The operator works the machine from a small panel on its deck. Design the housing that carries the controls and covers their wiring; 40 a year, indoors. It rests on four posts 88 mm tall with M6 threads, at 58 mm either side of centre in x and 123 mm in y. From that same centre, a touch panel sits at y = 40: its body is 92 by 118 mm, its frame 120 by 132 mm, and its M4 screws lie 54 mm either side and 50 mm above and below its middle. Two 22 mm push buttons sit at y = -80, 28 mm either side, and reach 42 mm behind the face. In x there is room for 98 mm on one side and 92 mm on the other. Cables rise from the deck beneath.

The controls need a flat face, and the wiring needs walls down to the deck, so one folded box open at the bottom does both. It measures 150 x 280 mm, inside the room on both sides, and clears the touch panel's frame by 15 mm each side.

The walls are 89 mm deep from the outer face. With 1.5 mm sheet lying on 88 mm posts, they end 0.5 mm above the deck: the posts carry the push of a hand, not the edges.

The two short walls run across the corners, leaving only a narrow slit there. DC01 folds well at this thickness, and the laser cuts the 93 x 119 mm window, two 22.3 mm button holes and the screw holes in the flat.

The part in OpenSCAD (millimetres):

```openscad
// Console, drawn upside down: its outer face lies on z = 0, and its walls rise toward the deck.

$fn = 96;
eps = 0.01;

// The pair of values on either side of a middle.
function pm(half, about = 0) = [about - half, about + half];

// Every point that the given values make.
function grid(xs, ys) = [for (x = xs, y = ys) [x, y]];

CLEAR_M4 = 4.5;
CLEAR_M6 = 6.6;
DECK_Z = 800;
SHEET = 1.5;
BUTTON_HOLE = 22.3;  // IEC 60947-5-1 push button
DRUM_Z = 960;
PROFILE_H = 120;
SKID = [70, 390, 12];
PILLAR_L = DRUM_Z - PROFILE_H / 2 - DECK_Z - SKID[2];
CONSOLE = [150, 280, PILLAR_L + 1];
CONSOLE_POSTS = grid(pm(58), pm(123));
SCREEN_WINDOW = [93, 119];
SCREEN_Y = 40;
CONSOLE_BUTTONS = grid(pm(28), [-80]);
SCREEN_HOLES = grid(pm(54), pm(50));

// A box whose upright edges are rounded.
module slab(size, height, radius) {
    linear_extrude(height)
        offset(r = radius)
            square([size[0] - 2 * radius, size[1] - 2 * radius], center = true);
}

// Holes through a sheet that lies on z = 0.
module drill(points, d, depth) {
    for (p = points)
        translate([p[0], p[1], -eps])
            cylinder(d = d, h = depth + 2 * eps);
}

// A rectangle whose two lower corners are rounded.
module trough(width, bottom, top, radius) {
    hull() {
        for (x = pm(width / 2 - radius))
            translate([x, bottom + radius])
                circle(radius);
        translate([-width / 2, top - 1])
            square([width, 1]);
    }
}

// Sheet with a flange up at either end, bent to an inside radius of one thickness.
module folded(across, depth, t, span) {
    linear_extrude(span, center = true)
        difference() {
            trough(across, 0, depth, 2 * t);
            trough(across - 2 * t, t, depth + eps, t);
        }
}

// A sheet with its outer face on z = 0 and four flanges up, relieved at the corners.
module pan(length, width, depth, t = SHEET) {
    relief = 2 * t + 0.5;
    rotate([90, 0, 0])
        folded(length, depth, t, width - 2 * relief);
    rotate([90, 0, 90])
        folded(width, depth, t, length - 2 * relief);
}

// A pan whose flanges along x run on over the corners.
module closed_pan(length, width, depth, t) {
    pan(length, width, depth, t);
    for (y = pm((width - t) / 2))
        translate([-length / 2, y - t / 2, 3 * t])
            cube([length, t, depth - 3 * t]);
}

difference() {
    closed_pan(CONSOLE[0], CONSOLE[1], CONSOLE[2], SHEET);
    translate([0, SCREEN_Y, -eps])
        slab(SCREEN_WINDOW, SHEET + 2 * eps, 1);
    drill(CONSOLE_BUTTONS, BUTTON_HOLE, SHEET);
    drill(CONSOLE_POSTS, CLEAR_M6, SHEET);
    translate([0, SCREEN_Y, 0])
        drill(SCREEN_HOLES, CLEAR_M4, SHEET);
}
```
